A thin tube carries a robot joint's output motion back through its motor to an encoder, and shields the wires inside. Distances are from the rear face of the output wheel.

- Output wheel: 20.43 mm bore, 6 mm deep, ending at a lip with a 17 mm hole.
- Gear cup: 20.5 mm bore, over the 8 mm behind the wheel. The tube centres it.
- Rubber shaft seal for 20 mm, from 65.5 to 68.5 mm behind.
- Ball bearing, 20 mm bore, from 69 to 73 mm behind.
- Encoder ring, 19 mm bore, from 80 to 83 mm behind.
- A plastic wire guide with a 17 mm stem snaps in at the wheel end.
- The hub that holds seal and bearing spins round the tube at up to 3,470 rpm, in grease. The tube carries almost no torque.
- 1,200 a year.

The seal lip decides the material. At 3,470 rpm it rubs on a 20 mm track at 3.6 m/s, and would groove a soft tube. C45 can be hardened under the lip and ground there and at the bearing.

The tube is turned, 89 mm long. Its 17 mm bore takes the wire guide, which leaves a 1.5 mm wall under the seal and bearing. That is enough, as the tube turns only an encoder ring.

The outside steps down toward the rear: 20.5 mm in the wheel and cup, 20 mm for seal and bearing, 19 mm for the encoder. So gear, bearing and seal all pass over the rear end, and the encoder ring stops at a shoulder. That shoulder has only a 0.2 mm chamfer, which can cut the seal's lip. So the tube is fitted with a smooth tapered cap on its 19 mm end, no wider than the 20 mm track, which comes off once it is through seal and bearing. In the wheel the head has 0.07 mm of interference. In the cup it has 0.02 mm of play, so the cup slides on yet stays centred. A small recess in the front of the bore gives the guide's barb a place to catch.

CAD program (CadQuery, mm):

```python
"""Medium output shaft. The output wheel's rear face lies at z = 14, and the encoder end points to -z."""

import cadquery as cq

CENTRED = 0.02  # clearance of the pilots that centre reducer, rotor and encoder rings
TUBE_WALL = 1.5
BARB = 0.3
CODE_T = 3
CODE_GAP = 0.5
READER_T = 2.5
RETAINER_T = 1
BREAK = 0.3
TUBE_LIP = 2

ring_t, proud = 12, 2
wheel_t, boss_t = 8, 8
tube_d = 20
bearing_t = 7
winding, stack = 6, 10
brake_t = 13
spline_z = -12

# heights that follow from the parts
wheel_z = ring_t + proud
output_z = wheel_z + wheel_t
head_d = tube_d + 0.5  # the output shaft's head, which centres the cup
floor_z = spline_z - RETAINER_T
bearing_z = floor_z - bearing_t
stator_z = bearing_z - 2.5 - winding  # front of the iron
rear_z = stator_z - stack - winding - 1.5
brake_z = rear_z - brake_t
motor_code_z = brake_z - CODE_GAP
reader_z = motor_code_z - CODE_T - CODE_GAP
output_code_z = reader_z - READER_T - CODE_GAP
tube_bore = tube_d - 2 * TUBE_WALL

top, end, cup_z = output_z - TUBE_LIP, output_code_z - CODE_T, wheel_z - boss_t
code, slide, pilot, room = tube_d - 1 - CENTRED, tube_d - CENTRED, head_d - CENTRED, tube_bore + 2 * BARB + 0.2

# From the rear: the output encoder's seat, the ground journal in tail bearing and seal,
# the cup's pilot, and the head that is pressed into the wheel. Each point is (diameter, z).
outline = [
    (code, end), (code, output_code_z),
    (slide, output_code_z), (slide, cup_z - 1),
    (pilot, cup_z), (pilot, wheel_z),
    (head_d, wheel_z + 0.3), (head_d, top),
    (room, top), (room, top - 1),
    (tube_bore, top - 2), (tube_bore, end),
]

inner = cq.selectors.RadiusNthSelector(0)
outer = cq.selectors.RadiusNthSelector(-1)

result = (
    cq.Workplane("XZ")
    .polyline([(d / 2, z) for d, z in outline])
    .close()
    .revolve(360, (0, 0), (0, 1))
    .faces("<Z").edges(outer).chamfer(0.2)
    .faces("|Z").faces("<Z[1]").edges(outer).chamfer(0.2)  # front of the encoder's seat
    .faces(">Z").edges(outer).chamfer(BREAK)
    .faces("<Z").edges(inner).chamfer(BREAK)
)
```
